The backbone of an adjustable hand strap: every other strap layer is sewn to it. It crosses a disc on a tablet's back and must let a palm 80 wide and 30 thick in underneath.

Heights are from the tablet's back, x from the disc's centre. The disc lies between z 6.3 and 8.5. The strap goes down through it at a rounded edge at x -39.8, and at another at x 30.4. Below are two 3 mm pins across the strap: x -26, z 4.0, and x 36.65, z 5.7. A rib under the disc starts at x 7.3. The passages are 38.6 wide, and edging tape adds 0.4 to each edge of the strap.

At the right the strap turns back round its pin, and its free end lies over the span, where a hook patch sewn beneath it grips. Pull at each end: 75 N. 30,000 a year.

The hook patch must grip anywhere along the span, so the strip itself is woven loop tape. Folded round the right pin, it turns the same face up on the span and down under the free end. That face takes both the patch's stitches and its hooks.

It is die-cut in one length of about 270 mm, with no joint between the pins: 75 N over 37.2 x 0.8 mm is only 2.5 MPa. With the edging it is 38 wide, 0.3 clear on each side of the passages.

At the left pin it forms an eye 30 mm longer than the pin needs. The slack lies flat under the disc, ends short of the rib, and draws out over the hand before any strap has to come round the right pin. The last 8 mm is tacked back on the strip to close the eye.

The free end is rounded, so that it has no sharp corner to catch.

CAD program (CadQuery, mm):

```python
"""Loop strip."""

from math import acos, copysign, cos, degrees, radians, sin
import cadquery as cq

GAP = 0.1
DISC_Z = 8.5
DISC_T = 2.2
EDGE_Z = DISC_Z - DISC_T / 2
SLOT_X = 39.8
PIN_D = 3
STRAP_W = 38
LAYER = 0.8
TAPE_T = 0.4
CORE_W = STRAP_W - 2 * TAPE_T
STRAP_T = 2 * (LAYER + TAPE_T)
TIP_X, TIP_RAKE, TIP_R, TIP_CORNER_R, FOLD_END_X = -42.5, 6.5, 30, 10, 42.8
HOOK_T = 1.5
EYE_PIN_X, FOLD_PIN_Z = -26, 5.7  # one pin holds the strap's eye, and the strap folds back round the other
SLACK, EYE_SLANT, TACK_L = 30, 45, 8  # the long eye lies under the disc, and draws out by its slack for the hand
SPAN_Z = DISC_Z + GAP + STRAP_T / 2
TONGUE_Z, FOLD_Z = SPAN_Z + 2 * LAYER + HOOK_T, FOLD_PIN_Z - (PIN_D + STRAP_T) / 2
FOLD_R, WRAP_R = (TONGUE_Z - FOLD_Z) / 2, SPAN_Z - EDGE_Z
FOLD_X = FOLD_END_X - STRAP_T / 2 - FOLD_R
RISE = degrees(acos(1 - (SPAN_Z - FOLD_Z) / (FOLD_R + WRAP_R)))
EDGE_XS = (DISC_T / 2 - SLOT_X, FOLD_X - (FOLD_R + WRAP_R) * sin(radians(RISE)))  # the disc's round edges under the span
SPAN_FOLDS = [(WRAP_R, RISE, EDGE_XS[1] - EDGE_XS[0]), (WRAP_R, 90, 0)]  # radius, turn, straight run


def beside(folds, side):
    """The folds of the layer outside the strap's middle plane (1), or of the loop strip inside it (-1)."""
    return [(radius - side * copysign(LAYER / 2, angle), angle, run) for radius, angle, run in folds]


def loop_folds():
    """The loop strip runs the strap's whole length, on under the disc, and back under the eye's pin to be tacked to itself."""
    slot_r, hairpin_r, pin_r = (DISC_T + LAYER) / 2, 1.5 * LAYER, (PIN_D + LAYER) / 2
    slot_x, slant = EDGE_XS[0] - WRAP_R - LAYER / 2 + slot_r, radians(EYE_SLANT)
    down, up = ((height - 2 * pin_r * (1 - cos(slant))) / sin(slant) for height in (2 * (pin_r - hairpin_r), PIN_D - GAP))
    eye = [(slot_r, 90, EYE_PIN_X + SLACK - slot_x), (hairpin_r, -180, SLACK - 2 * pin_r * sin(slant) - down * cos(slant)),
           (pin_r, EYE_SLANT, down), (pin_r, -2 * EYE_SLANT, up), (pin_r, EYE_SLANT, TACK_L)]
    return beside([(FOLD_R, -180 - RISE, 0), *SPAN_FOLDS], -1) + eye


def tongue_tip():
    """The rounded end of the tongue: corners as (x, y, radius)."""
    return [(TIP_X + TIP_RAKE, CORE_W / 2, TIP_CORNER_R), (TIP_X, 0, TIP_R), (TIP_X + TIP_RAKE, -CORE_W / 2, TIP_CORNER_R)]


def strap_path(at, heading, folds):
    """From a point and a heading, through the folds."""
    path = cq.Workplane("XZ").moveTo(*at)
    x, z = at
    way = radians(heading)
    for radius, angle, run in folds:
        r, turn = copysign(radius, angle), radians(angle)
        cx, cz = x - r * sin(way), z + r * cos(way)
        middle, end = ((cx + r * sin(a), cz - r * cos(a)) for a in (way + turn / 2, way + turn))
        path = path.threePointArc(middle, end)
        (x, z), way = end, way + turn
        if run:
            x, z = x + run * cos(way), z + run * sin(way)
            path = path.lineTo(x, z)
    return path.wire()


under = TONGUE_Z - LAYER
middle_z = under + LAYER / 2
folds = loop_folds()

tongue = (
    cq.Workplane("XY", origin=(0, 0, under))
    .polyline([(FOLD_X, -CORE_W / 2), (FOLD_X, CORE_W / 2), *[c[:2] for c in tongue_tip()]])
    .close()
    .extrude(LAYER)
)
for x, y, radius in tongue_tip():
    tongue = tongue.edges(cq.selectors.NearestToPointSelector((x, y, middle_z))).fillet(radius)

strip = (
    cq.Workplane("YZ", origin=(FOLD_X, 0, middle_z))
    .rect(CORE_W, LAYER)
    .sweep(strap_path((FOLD_X, middle_z), 0, folds), transition="transformed")
)

result = tongue.union(strip)
```
